Heater wires cross a lid's hinge and flex each time it opens through 100°. This part anchors them inside the lid, so the flexing never reaches the heater's joints.

Heights run up from the hinge axis along a flat steel strip, which ends at height 33 mm; above it, the lid's wall lies 3 mm further back than the strip's face:
- fixing: a standoff of 4.2 mm diameter with an M3 thread, standing 4 mm off the strip, at height 26 mm on the centre line;
- wires: one bundle in a soft 3 mm sleeve, running straight up the strip 7 mm to one side of the centre line;
- room: heights 7 to 42 mm; 6 mm out from the strip up to height 20 mm, because a tray orbits in front, and 8 mm out above that.

It is fitted by hand with one screw, 2,000 a year, and must not cut the sleeve. Warm air to about 60 °C; wiped with ethanol. Any mould must open and shut without side actions.

A single moulded ABS cover, 21 x 31.5 mm and 4.7 mm high, presses the bundle against the strip. It spans heights 10 to 41.5 mm, so the wires are guided over nearly the whole free length, though the top 8.5 mm of the channel, past the strip's end, is open behind.

The channel is 3.2 mm wide and 3 mm deep, which only guides the sleeve. The grip comes from one round rib of 0.8 mm radius across it, which narrows the gap to 2.2 mm. Being round, it squeezes without cutting. It sits at height 24 mm, close to the screw, where the strap cannot lift.

There is a channel on each side, so the strap fits either way round. The middle is cored out except for a 7.6 mm block round the screw hole, which keeps most walls between 1.6 and 1.9 mm. Channels and core all open toward the strip, so the mould simply parts. The block is taller than the standoff, so the screw clamps the strap firmly. An M3 pan head, 2.4 mm high, then stands 7.1 mm off the strip, but its lower edge is at height 23.2 mm, above the tray.

CAD program (CadQuery, mm):

```python
"""Cable strap."""

import cadquery as cq


DRAFT = 1.5
CLINCH_HOLE = 4.2
STRAP_W, STRAP_L, STRAP_H, STRAP_Z, STRAP_SCREW = 21, 31.5, 4.7, 10, 26
STRAP_WIRE, STRAP_WALL = 7, 1.7
RIB_Z, RIB_R = 24, 0.8  # a rib across each channel squeezes the wires' sleeve on the strip

MIDDLE = (0, STRAP_Z + STRAP_L / 2, 0)


def strap_form():
    outline = cq.Sketch().rect(STRAP_W, STRAP_L).vertices().fillet(1)
    return (
        cq.Workplane("XY", origin=MIDDLE)
        .placeSketch(outline)
        .extrude(STRAP_H, taper=DRAFT)
        .faces(">Z")
        .edges()
        .fillet(0.8)
    )


# channels that guide the wires
channels = (
    cq.Workplane("XY", origin=MIDDLE)
    .pushPoints([(-STRAP_WIRE, 0), (STRAP_WIRE, 0)])
    .rect(3.2, STRAP_L + 2)
    .extrude(STRAP_H - STRAP_WALL, taper=DRAFT)
)

pocket_outline = (
    cq.Sketch()
    .rect(7.6, STRAP_L - 3.4)
    .vertices()
    .fillet(1)
    .reset()
    .push([(0, STRAP_SCREW - MIDDLE[1])])
    .rect(7.6, 7.6, mode="s")  # under the screw
    .reset()
)
pockets = (
    cq.Workplane("XY", origin=MIDDLE)
    .placeSketch(pocket_outline)
    .extrude(STRAP_H - STRAP_WALL, taper=DRAFT)
)

rib = (
    cq.Workplane("YZ", origin=(0, RIB_Z, STRAP_H - STRAP_WALL))
    .circle(RIB_R)
    .extrude(2, both=True)
)

screw_hole = (
    cq.Workplane("XY", origin=(0, STRAP_SCREW, -1))
    .circle(CLINCH_HOLE / 2 + 0.1)
    .extrude(STRAP_H + 2)
)

result = (
    strap_form()
    .cut(channels)
    .cut(pockets)
    .union(rib.translate((-STRAP_WIRE, 0, 0)))
    .union(rib.translate((STRAP_WIRE, 0, 0)))
    .cut(screw_hole)
)
```
